- Steadies the upper end of an upright bag carrier in a filling stand. The carrier slides in from the front. Datum: the top of the cradle's back, at the post's front face.
- The back is an upright channel, 66 wide outside. Its side walls end in a slanting edge, from the datum to a point 23 forward and 28 down.
- The carrier's top is 4.5 below the datum. It ends in fins, 55 thick over all; the nearest group is 45 to 68 forward.
- A funnel's spout, 20 mm across here, comes down 145 forward and must stay free.
- A 2 mm upright web stands on top, 20 off the middle, up to 96 forward.
- Sideways knocks only, no weight.
- Splashed with milk; 100 needed a year.

The carrier has to slide in freely yet not lean over, so I put a channel over its fins, open downward. At 66 mm it matches the back and measures 63 inside, which leaves 4 mm on each side of the fins. The level web is 1.5 mm thick and clears the carrier's top by 3 mm.

The channel reaches 132 mm forward. That covers the fins nearest the post and ends about 3 mm short of the spout. The sides hang down 28 mm, past the fins' 17 mm, and are cut back by 21 mm at the lower front.

At the rear the sides are mitred to the back's slanting edge with a 0.2 mm gap for the weld. The level web starts 2.7 mm from the post's face, which leaves a slit of about 1.2 mm to the back's own 1.5 mm web. That slit and its two ends must be welded shut with filler rod, to keep milk out; then the two channels join in one clean corner. It is 304 stainless, laser-cut with two folds, and pickled after welding.

The model, in CadQuery:

```python
"""Cradle top, drawn upside down: the origin is the datum, -y is forward and +z is down."""

import math
import cadquery as cq

SEAM = 0.2
CRADLE_T = 1.5
CRADLE_W = 66
CRADLE_BACK = 23
TOP_L = 132
TOP_H = 28
TOP_NOSE = 21


def cradle_arm(length, height, nose):
    """A level channel, open upward and mitred to the back; the origin is its outer corner at the post."""
    t, r = CRADLE_T, 2 * CRADLE_T  # the sheet and the outside of its bends
    u, heel = CRADLE_W / 2, -SEAM - r * CRADLE_BACK / height
    toe = r * nose / height - length
    c = math.sqrt(0.5)

    web = cq.Workplane("XY", origin=(0, -length, 0)).box(2 * (u - r), length + heel, t, centered=(True, False, False))
    bend = (
        cq.Workplane("XZ", origin=(u - r, heel, 0))
        .moveTo(0, 0)
        .threePointArc((r * c, r - r * c), (r, r))
        .lineTo(r - t, r)
        .threePointArc(((r - t) * c, r - (r - t) * c), (0, t))
        .close()
        .extrude(heel - toe)
    )
    flange = (
        cq.Workplane("YZ", origin=(u - t, 0, 0))
        .polyline([(toe, r), (heel, r), (-SEAM - CRADLE_BACK, height), (nose - length, height)])
        .close()
        .extrude(t)
    )
    side = bend.union(flange)
    return web.union(side).union(side.mirror("YZ"))


result = cradle_arm(TOP_L, TOP_H, TOP_NOSE)
```
